- This is the paint outlet of a fine airbrush, for lines of 0.5 mm or less. A needle shuts and meters it.
- Datum: the head's flat front face; "ahead" means towards the spray.
- Head: a central M2 x 0.25 socket, 3.4 mm deep. Three 0.7 mm air holes break through the face on a 3.4 mm circle and must stay open. The joint at the face must hold paint in and air out.
- Needle: its point grows from 0.05 to 0.6 mm diameter over 5.2 mm, then to 1.2 mm over the next 11.8 mm. It draws back 2.2 mm. When shut, its tip must lie less than 8.1 mm ahead.
- Air cap round the nozzle: bore 2.2 mm from 2.2 to 5.4 mm ahead, narrowing to a 0.85 mm opening whose outer face is 6.1 mm ahead. Air must flow all round.
- Paint and lacquer thinner; removed often for cleaning.
- 15,000 a year.

A 0.2 mm orifice suits the line width. Plating would narrow so small a hole, so I use nickel silver, which resists tarnish bare.

The tip stands 6.4 mm ahead, 0.3 mm beyond the air cap. It is 0.5 mm across there, which leaves 0.15 mm of wall and a ring gap of about 0.15 mm for air. The shut needle reaches 7.8 mm ahead, inside its limit.

The needle seats on only 0.3 mm of matching cone, right at the orifice. Behind that the bore widens faster than the needle, up to 1 mm, so paint reaches the seat freely.

A 2.6 mm collar seals on the head and just clears the air holes. Two flats, 2.2 mm across, take a small spanner; they stop 0.4 mm short of the face to leave the sealing rim whole.

The piece is turned, the orifice micro-drilled and the seat lapped.

The part in CadQuery (millimetres):

```python
"""Nozzle. Z = 0 is the collar's face on the head; ahead is -Z."""

import cadquery as cq

POINT_D = 0.05
POINT_L = 5.2
TAPER_D = 0.6
POINT_RUN = POINT_L / (TAPER_D - POINT_D)  # length per mm of diameter
ORIFICE_D, SEAT_L, NOZZLE_TIP = 0.2, 0.3, -6.4
STUD_D, STUD_PITCH = 2, 0.25
STUD_START, STUD_END = 3, 0.9  # tip, end of the thread
RELIEF_D = STUD_D - 1.4 * STUD_PITCH  # at its root
FLATS_ACROSS, FLATS_START, FLATS_END = 2.2, -1.6, -0.4  # the full collar behind them seals on the head
BORE_D, BORE_END = 1, -1  # of the full diameter


def stud(d, pitch, start, shoulder):
    """The corners of a male thread from its shoulder to its chamfered tip."""
    lead = 0.7 * pitch
    return [(d, shoulder), (d, start - lead), (d - 2 * lead, start)]


NOZZLE = [
    (0.5, NOZZLE_TIP),
    (0.65, NOZZLE_TIP + 1),
    (1.3, -3.8),
    (1.9, FLATS_START),
    (2.6, FLATS_START),
    (2.6, 0),
    *stud(STUD_D, STUD_PITCH, STUD_START, 0),
]
NOZZLE_INSIDE = [
    (ORIFICE_D, NOZZLE_TIP),
    (ORIFICE_D + SEAT_L / POINT_RUN, NOZZLE_TIP + SEAT_L),
    (BORE_D, BORE_END),
    (BORE_D, STUD_START),
]


def turned(outline):
    """Revolves an outline about Z."""
    corners = [(0, outline[0][1]), *((d / 2, z) for d, z in outline), (0, outline[-1][1])]
    return cq.Workplane("XZ").polyline(corners).close().revolve(360, (0, 0), (0, 1))


relief = cq.Workplane("XY").circle(RELIEF_D).circle(RELIEF_D / 2).extrude(STUD_END)

flats = (
    cq.Workplane("XY", origin=(0, 0, FLATS_START))
    .pushPoints([(0, FLATS_ACROSS / 2 + 1), (0, -FLATS_ACROSS / 2 - 1)])
    .rect(6, 2)
    .extrude(FLATS_END - FLATS_START)
)

result = turned(NOZZLE).cut(relief).cut(turned(NOZZLE_INSIDE)).cut(flats)
```
